The wafer in a dicing saw lies on tape over a plate that must spread vacuum evenly and support dies as small as 1 mm. Please design that plate.

It is bonded into a steel pocket 151.2 mm across. The pocket's outer ledge is 5.0 mm below the rim, starts at diameter 138 and meets the wall in a 0.5 mm radius. Inside it, lands 5.1 mm below the rim have 9,240 mm² for epoxy. The widest opening between supports is a round well of 30 mm. The wall needs 0.1 mm of epoxy all round.

The top must end flush with the rim, flat across both within 0.005 mm. Vacuum is 80 kPa below atmosphere; release air of 0.5 bar pushes up from below. Deionised water with silicon fines runs over it at 10 to 40 °C. We build 300 tables a year.

Air has to pass everywhere while no die loses its support. Drilling would take a fine hole for every 1 mm die, some 18,000 in all. I use alumina with 35 to 40% open pores of 10 to 40 µm, so even the largest pore is a twenty-fifth of a die's width.

Graded grain is pressed with a vitrified bond, fired and diamond-ground. A plain even plate suits this, because firing scatters the size and every face needs grinding.

The finished disc is 151 mm across, which leaves 0.1 mm for epoxy at the wall, and 5 mm thick, from ledge to rim. Over the 30 mm well, vacuum bends it to 1.24 × 0.08 × (15/5)² = 0.9 MPa. Release air lifts with 900 N, or 0.1 MPa on the bonded lands.

A 0.6 mm chamfer round the lower edge clears the pocket's 0.5 mm radius, so the disc sits flat on the ledge.

The part in build123d (millimetres):

```python
"""Porous disc."""

from build123d import *

DISC_D = 151
DISC_T, DISC_CHAMFER = 5, 0.6


def circle_edges(part, *wanted):
    """The round edges with the given (diameter, height)."""
    return [edge for edge in part.edges().filter_by(GeomType.CIRCLE) for d, z in wanted
            if abs(edge.radius - d / 2) + abs(edge.arc_center.Z - z) < 1e-4]


# Brown open-pored alumina, drawn solid
with BuildPart() as disc:
    with BuildSketch():
        Circle(DISC_D / 2)
    extrude(amount=DISC_T)
    chamfer(circle_edges(disc, (DISC_D, 0)), DISC_CHAMFER)

result = disc.part
```
